A 15 mm steel tube, 3 mm in the wall, is coiled inside a drum, against its rim. The coil's last turn has to be fixed to the drum, or it creeps round.

- The drum's face is 6 mm thick. On its back, windows end at a radius of 338 and the rim begins at 397.
- The tube's last turn lies against the rim, with its centre 8 mm behind the face and its inner side at a radius of 382. Further turns lie behind it at the same radius.
- The face has two 6.6 mm holes, 44 apart, on a line square to the radius at 362 from the drum's axis.
- The drum turns freely, so the tube pulls with less than 100 N.
- The tube must come off with a hex key and must not be crushed; a cable runs inside it.

Used outdoors; 4 a year.

The rim already backs the tube, so the clamp only has to press from inside. One screw does that: an M8 set screw pointing outward, 8 mm behind the face, on the tube's centre line. A force of 1 kN holds 2 x 0.15 x 1 = 0.3 kN along the tube, three times the pull, and there is no need to tighten it hard enough to hurt a 3 mm wall.

The body is a block sawn from 304 flat bar, 25 x 70 x 20. At its middle it reaches from 350 to 375 mm from the axis. That seats it fully on the solid ring outside the windows and leaves at least 5 mm to the tube, so the turns behind pass it freely too. The M8 thread runs through all 25 mm.

Two M6 threads, 44 apart, take screws from the drum's front. Drilling and tapping is all the machining it needs, and passivated stainless needs no paint that screws would chip.

CAD program (build123d, mm):

```python
"""Tail clamp. z = 0 lies on the back of the drum's face."""

from math import radians, sin, tan
from build123d import *

RIGHT = (1, 0, 0)
UP = (0, 0, 1)
ROD_D = 15
DRUM_FACE_T = 6
COIL_END = -DRUM_FACE_T - ROD_D / 2 - 0.5
TAIL_SCREWS = [(362, -22), (362, 22)]


def at(point, axis=UP, x=None):
    return Location(Plane(origin=point, z_dir=axis, x_dir=x))


def outline(corners, plane=Plane.XY):
    """A polygon; a third number rounds that corner."""
    if sum(a[0] * b[1] - b[0] * a[1] for a, b in zip(corners, corners[1:] + corners[:1])) < 0:
        corners = corners[::-1]
    points, turns = [Vector(*c[:2]) for c in corners], []
    for corner, p, before, after in zip(corners, points, points[-1:] + points, points[1:] + points[:1]):
        u, v, r = (before - p).normalized(), (after - p).normalized(), corner[2] if len(corner) > 2 else 0
        half = radians(u.get_angle(v)) / 2
        turns.append((p + u * r / tan(half), p + (u + v).normalized() * (r / sin(half) - r), p + v * r / tan(half)) if r else (p,))
    edges = [Edge.make_three_point_arc(*t) for t in turns if len(t) == 3] + [Edge.make_line(a[-1], b[0]) for a, b in zip(turns, turns[1:] + turns[:1]) if (a[-1] - b[0]).length > 1e-6]
    return plane * Face(Wire(edges))


def oblong(x0, x1, y0, y1, r=0, plane=Plane.XY):
    return outline([(x, y, r) if r else (x, y) for x, y in ((x0, y0), (x1, y0), (x1, y1), (x0, y1))], plane)


def bores(places, d, depth):
    with Locations(*places):
        Cylinder(d / 2, depth, align=(Align.CENTER, Align.CENTER, Align.MAX), mode=Mode.SUBTRACT)


def block(x0, x1, y0, y1, z0, z1, r=0, mode=Mode.ADD):
    extrude(oblong(x0, x1, y0, y1, r, Plane.XY.offset(z0)), z1 - z0, mode=mode)


def barrel(start, axis, d, length, mode=Mode.ADD):
    with Locations(at(start, axis)):
        Cylinder(d / 2, length, align=(Align.CENTER, Align.CENTER, Align.MIN), mode=mode)


x = TAIL_SCREWS[0][0]
with BuildPart() as part:
    block(x - 12, x + 13, -35, 35, -20, 0)
    bores([at((*p, 0)) for p in TAIL_SCREWS], 6, 20)
    barrel((x - 12, 0, COIL_END + DRUM_FACE_T), RIGHT, 8, 25, Mode.SUBTRACT)

result = part.part
```
